- Lower half of a wafer carrier box; 20,000 a year.
- Datum: rim plane z 0, box centre; y rearward, mm.
- Cassette: 2 kg full, 220 high, 203 long, 130 over its rails, 209 over its side walls and 235 over its top flanges, with toes at x ±64 to ±76 on the ends. Play 1 to 3. Lid ribs above it end at z 36.5.
- Lid: flat flange on the rim; skirt inside 273 x 257, down to z −5; cap wall inside 251 x 235.
- Latch windows: 22 wide at x ±69.5, sills z −3.1, inner face y −128.5. Fingers reach behind the tabs.
- Hinge sockets: bore 4.3, mouth 3.4, 6 wide, 7.2 either side of x ±70; axis y 137, z −5.
- The 0.37 kg lid, centred 143 from there, must not tip the empty box.
- Box below: corner lugs 217 x 209 inside, legs 17, height 7.5; between them four pips, height 2.5, at x ±104, y ±73.
- Stack 490 N; lift 90 N; washed 50 °C, dried 60 °C.

The tub has to carry a stack, guide a cassette and still leave a simple mould. I mould it in PP, 3 mm thick with 2.5 degrees of draft.

The floor lies at z −185, which leaves 1.5 mm between cassette and lid ribs. Six ramps and four end ribs give 1.5 mm of play around the rails and toes. The side walls step out 6 mm to come up nearly under the lid's cap wall.

The flange fits inside the skirt with about 0.5 mm to spare, and a 4 mm lip stands inside the lid. Each catch is 20 mm wide and reaches 3 mm through its window. The 4 mm pintles sit between cheeks, clear behind the flange, so no slides are needed.

Underneath, a 5 mm standing rib drops between the lugs onto the pips, with ramped spurs at 0.6 mm play. Two heels reach y 106, since the lid at its furthest reach brings the centre of mass to about 102.

The model, in FreeCAD:

```python
"""Base. Here z 0 is the plane that the box stands on; the brief's rim plane is at z 193."""

import math
import FreeCAD as App
import Part
from FreeCAD import Vector

WALL, FLANGE, RIB = 3, 3, 1.8
DRAFT = 2.5
RIB_DRAFT = 0.6
RIM_Z = 193  # the flanges meet here
CORNER_R = 12
ROOT_R = 2
GATE_D, GATE_PIP_D, GATE_PIP_H, DRILL_POINT = 6, 7, 2, 118
BOTTOM, BOTTOM_Z, BOTTOM_CORNER_R, BOTTOM_EDGE_R = (225, 216), 5, 6, 1.5
STEP, STEP_Z = 6, 109  # the side walls step out at 45 degrees
SEAM, SEAM_Z = 0.2, 96
FLOOR_R = 1
DUST_LIP_H = 4
GUIDE_H, GUIDE_LEAD, GUIDE_LAND, GUIDE_PITCH, CASSETTE_PLAY = 47, 23, 3, 70, 1.5  # floor ribs
STACK_PLAY, STACK_LEAD, STACK_LAND, SPUR_PITCH = 0.6, 2.5, 1.5, 5  # spurs on the standing rib
FLOOR_Z, BASE_PARTING = BOTTOM_Z + WALL, RIM_Z - FLANGE
CAP, TOP_Z = (257, 241), 249.5
SKIRT = (278, 262)
SKIRT_Z = 188
SKIRT_CORNER_R = 22
SKIRT_WALL, RIM_PLAY = 2.5, 0.5
LUGS = (222, 214)
LUG_WALL = 2.5
LATCH_PITCH = 139
CATCH_W = 20
CATCH_NOSE = 1
CATCH_GRIP = 3
CATCH_SLOPE = 15
TAB_Y = -SKIRT[1] / 2 + SKIRT_WALL
LATCH_XS = (-LATCH_PITCH / 2, LATCH_PITCH / 2)
HINGE_PITCH, HINGE_W, HINGE_Y = 140, 24, 137
PINTLE_D = 4
KNUCKLE_R = 4.5
CHEEK_W = 3
CHEEK_DROP = 22
HINGE_XS = (-HINGE_PITCH / 2, HINGE_PITCH / 2)
CASSETTE_L = 203
RAIL_SPAN = 124
TOE_W = 14
CASSETTE_WALL = 3

ORIGIN, X_DIR, Z_DIR = Vector(0, 0, 0), Vector(1, 0, 0), Vector(0, 0, 1)


def lean(height, angle=DRAFT):
    return height * math.tan(math.radians(angle))


def rounded_rectangle(width, depth, radius, z):
    """A centred rectangle with round corners, as a wire at height z."""
    x, y = width / 2 - radius, depth / 2 - radius
    centres = [(x, y), (-x, y), (-x, -y), (x, -y)]
    arcs = [Part.makeCircle(radius, Vector(cx, cy, z), Z_DIR, 90 * i, 90 * (i + 1))
            for i, (cx, cy) in enumerate(centres)]
    edges = []
    for arc, following in zip(arcs, arcs[1:] + arcs[:1]):
        edges += [arc, Part.makeLine(arc.Vertexes[-1].Point, following.Vertexes[0].Point)]
    return Part.Wire(edges)


def tub(*levels):
    """A solid through rounded rectangles (z, size, corner radius, growth a side)."""
    wires = [rounded_rectangle(width + 2 * grow, depth + 2 * grow, radius, z)
             for z, (width, depth), radius, grow in levels]
    return Part.makeLoft(wires, True, True)


def polygon(*points):
    """A face from (y, z) points."""
    corners = [Vector(0, y, z) for y, z in points]
    return Part.Face(Part.makePolygon(corners + corners[:1]))


def blade(profile, width, root_z, draft=RIB_DRAFT):
    """A (y, z) profile as a plate across x, which is widest at root_z and has draft both ways from there."""
    reach = profile.BoundBox.ZLength + 1
    root, tip = width / 2, width / 2 - lean(reach, draft)
    plate = profile.translated(Vector(-width, 0, 0)).extrude(Vector(2 * width, 0, 0))
    outline = [(root, 0), (tip, reach), (-tip, reach), (-root, 0), (-tip, -reach), (tip, -reach), (root, 0)]
    section = Part.Face(Part.makePolygon([Vector(x, -SKIRT[0], root_z + z) for x, z in outline]))
    return plate.common(section.extrude(Vector(0, 2 * SKIRT[0], 0)))


def rim(z0, z1, inset):
    """The skirt's outline, less inset, between two heights."""
    return tub(*[(z, SKIRT, SKIRT_CORNER_R - inset, -lean(z - SKIRT_Z) - inset) for z in (z0, z1)])


def base_form(inset=0, top_z=RIM_Z):
    """The tub's outside or, with inset, the room in it."""
    width, depth = BOTTOM
    step_z = STEP_Z + lean(inset, 45 / 2)
    middle, upper = (width, depth + 2 * SEAM), (width + 2 * STEP, depth + 2 * SEAM)
    seam = [] if inset else [(SEAM_Z, BOTTOM), (SEAM_Z + SEAM, middle)]
    levels = [(z, size, BOTTOM_CORNER_R) for z, size in [(BOTTOM_Z + inset, BOTTOM), *seam, (step_z, middle)]]
    levels += [(step_z + STEP, upper, CORNER_R), (top_z, upper, CORNER_R)]
    form = tub(*[(z, size, radius - inset, lean(z - BOTTOM_Z) - inset) for z, size, radius in levels])
    bottom_edges = [e for e in form.Edges if e.CenterOfMass.z < BOTTOM_Z + inset + 0.01]
    return form.makeFillet(FLOOR_R if inset else BOTTOM_EDGE_R, bottom_edges)


def lid_walls(inset):
    """The space between the cap's side walls, less inset."""
    return tub(*[(z, CAP, CORNER_R - inset, -lean(z - RIM_Z) - inset) for z in (RIM_Z, TOP_Z)])


def catch_face():
    """The (y, z) line under a catch: it rises as the sill does on its way out, too little to let a pull on the lid cam it off."""
    return [(TAB_Y, BASE_PARTING), (TAB_Y - CATCH_GRIP, BASE_PARTING + lean(CATCH_GRIP, CATCH_SLOPE))]


def cheek_neck():
    """The (y, z) line on which a hinge cheek passes from the flange's edge under the lid's skirt to the knuckle."""
    edge_y, neck_z = SKIRT[1] / 2 - SKIRT_WALL - RIM_PLAY, SKIRT_Z - RIM_PLAY
    knuckle_y = HINGE_Y - math.sqrt(KNUCKLE_R ** 2 - RIM_PLAY ** 2)
    return [*[(edge_y - lean(z - SKIRT_Z), z) for z in (BASE_PARTING, neck_z)], (knuckle_y, neck_z)]


def gate_pip():
    """A low boss with the dimple that is left where the sprue is drilled away."""
    boss = Part.makeCone(GATE_PIP_D / 2 + lean(GATE_PIP_H), GATE_PIP_D / 2, GATE_PIP_H,
                         Vector(0, 0, BOTTOM_Z), Vector(0, 0, -1))
    dimple = Part.makeCone(GATE_D / 2, 0, lean(GATE_D / 2, 90 - DRILL_POINT / 2),
                           Vector(0, 0, BOTTOM_Z - GATE_PIP_H), Z_DIR)
    return boss.cut(dimple)


nest = [size - 2 * (LUG_WALL + STACK_PLAY) for size in LUGS]

(nose_y, nose_z), back_y = catch_face()[1], TAB_Y + 2 * RIM_PLAY
catch = polygon(*reversed(catch_face()), (back_y, BASE_PARTING), (back_y, RIM_Z), (nose_y, nose_z + CATCH_NOSE))

low, wall_y = SKIRT_Z - KNUCKLE_R, BOTTOM[1] / 2 + WALL
cheek_line = [Vector(0, y, z) for y, z in [*reversed(cheek_neck()), (wall_y, BASE_PARTING),
                                           (wall_y, low - CHEEK_DROP), (HINGE_Y, low)]]
knuckle = Part.Arc(cheek_line[-1], Vector(0, HINGE_Y + KNUCKLE_R, SKIRT_Z), cheek_line[0]).toShape()
cheek = Part.Face(Part.Wire([*Part.makePolygon(cheek_line).Edges, knuckle]))

reach = (BOTTOM[0] - RAIL_SPAN) / 2
guide = polygon((0, 0), (reach, 0), (reach, GUIDE_H + GUIDE_LAND), (GUIDE_LEAD, GUIDE_H), (lean(GUIDE_LAND), GUIDE_LAND))

back, heel_y = -STACK_LEAD - RIB / 2, (BOTTOM[1] - nest[1]) / 2 - BOTTOM_EDGE_R
spur = polygon((back, 0), (-STACK_LEAD, 0), (-lean(STACK_LAND), BOTTOM_Z - STACK_LAND), (0, BOTTOM_Z), (back, BOTTOM_Z))
heel = polygon((back, 0), (heel_y - lean(BOTTOM_Z), 0), (heel_y, BOTTOM_Z), (back, BOTTOM_Z))

# Tub and flange
base = base_form().fuse(rim(BASE_PARTING, RIM_Z, SKIRT_WALL + RIM_PLAY)).removeSplitter()
underside = [f for f in base.Faces if abs(f.CenterOfMass.z - BASE_PARTING) < 0.01][0]
root_wire = min(underside.Wires, key=lambda wire: wire.BoundBox.XLength)
base = base.makeFillet(ROOT_R, root_wire.Edges)

# The wall runs on into the lid as a lip, which shuts the joint behind the latch windows
lip = base_form(0, RIM_Z + DUST_LIP_H).common(lid_walls(WALL + RIM_PLAY))
base = base.fuse(lip).removeSplitter()

# Catches, with a ramp above
catch_blade = blade(catch, CATCH_W, BASE_PARTING)
base = base.fuse([catch_blade.translated(Vector(x, 0, 0)) for x in LATCH_XS]).removeSplitter()

# Pintles between cheeks
cheek_blade = blade(cheek, CHEEK_W, SKIRT_Z)
cheeks = [cheek_blade.translated(Vector(x + side * HINGE_W / 2, 0, 0)) for x in HINGE_XS for side in (-1, 1)]
base = base.fuse(cheeks).removeSplitter()
pintles = [Part.makeCylinder(PINTLE_D / 2, HINGE_W, Vector(x - HINGE_W / 2, HINGE_Y, SKIRT_Z), X_DIR)
           for x in HINGE_XS]
base = base.fuse(pintles).removeSplitter()
base = base.cut(base_form(WALL, RIM_Z + DUST_LIP_H)).removeSplitter()

# The standing rib has ramped spurs that steer it into the lugs of the box below
outline = [size - 2 * STACK_LEAD for size in nest]
rib_top = BOTTOM_Z + WALL / 2
grow = lean(rib_top)
rib_outside = tub((0, outline, LUG_WALL, 0), (rib_top, outline, LUG_WALL + grow, grow))
rib_inside = tub((0, outline, LUG_WALL - RIB, -RIB), (rib_top, outline, LUG_WALL - RIB - grow, -RIB - grow))
base = base.fuse(rib_outside.cut(rib_inside)).removeSplitter()
spur_blade = blade(spur, RIB, BOTTOM_Z)
spurs = []
for turn, (along, across) in zip((0, 90, 180, 270), 2 * (nest, nest[::-1])):
    for side in (-1, 1):
        for k in (1, 2):
            place = Vector(side * (along / 2 - RIB - k * SPUR_PITCH), across / 2, 0)
            spurs.append(spur_blade.translated(place).rotated(ORIGIN, Z_DIR, turn))
base = base.fuse(spurs).removeSplitter()

# Heels under the hinges keep the empty box down as the lid swings over
heel_blade = blade(heel, RIB, BOTTOM_Z)
base = base.fuse([heel_blade.translated(Vector(x, nest[1] / 2, 0)) for x in HINGE_XS]).removeSplitter()
base = base.fuse(gate_pip()).removeSplitter()

# Ramps gather the cassette's rails from wherever the walls let them come down; end ribs stop its toes
guide_blade = blade(guide, RIB, 0)
beside = [guide_blade.translated(Vector(0, RAIL_SPAN / 2 + CASSETTE_WALL + CASSETTE_PLAY, FLOOR_Z))
          .rotated(ORIGIN, Z_DIR, turn).translated(Vector(0, y, 0))
          for turn in (90, -90) for y in (-GUIDE_PITCH, 0, GUIDE_PITCH)]
ends = [guide_blade.translated(Vector(side * (RAIL_SPAN + TOE_W) / 2, CASSETTE_L / 2 + CASSETTE_PLAY, FLOOR_Z))
        .rotated(ORIGIN, Z_DIR, turn)
        for turn in (0, 180) for side in (-1, 1)]
mid_wall = base_form(WALL / 2)
base = base.fuse([rib.common(mid_wall) for rib in beside + ends]).removeSplitter()

result = base
Part.show(result)
```
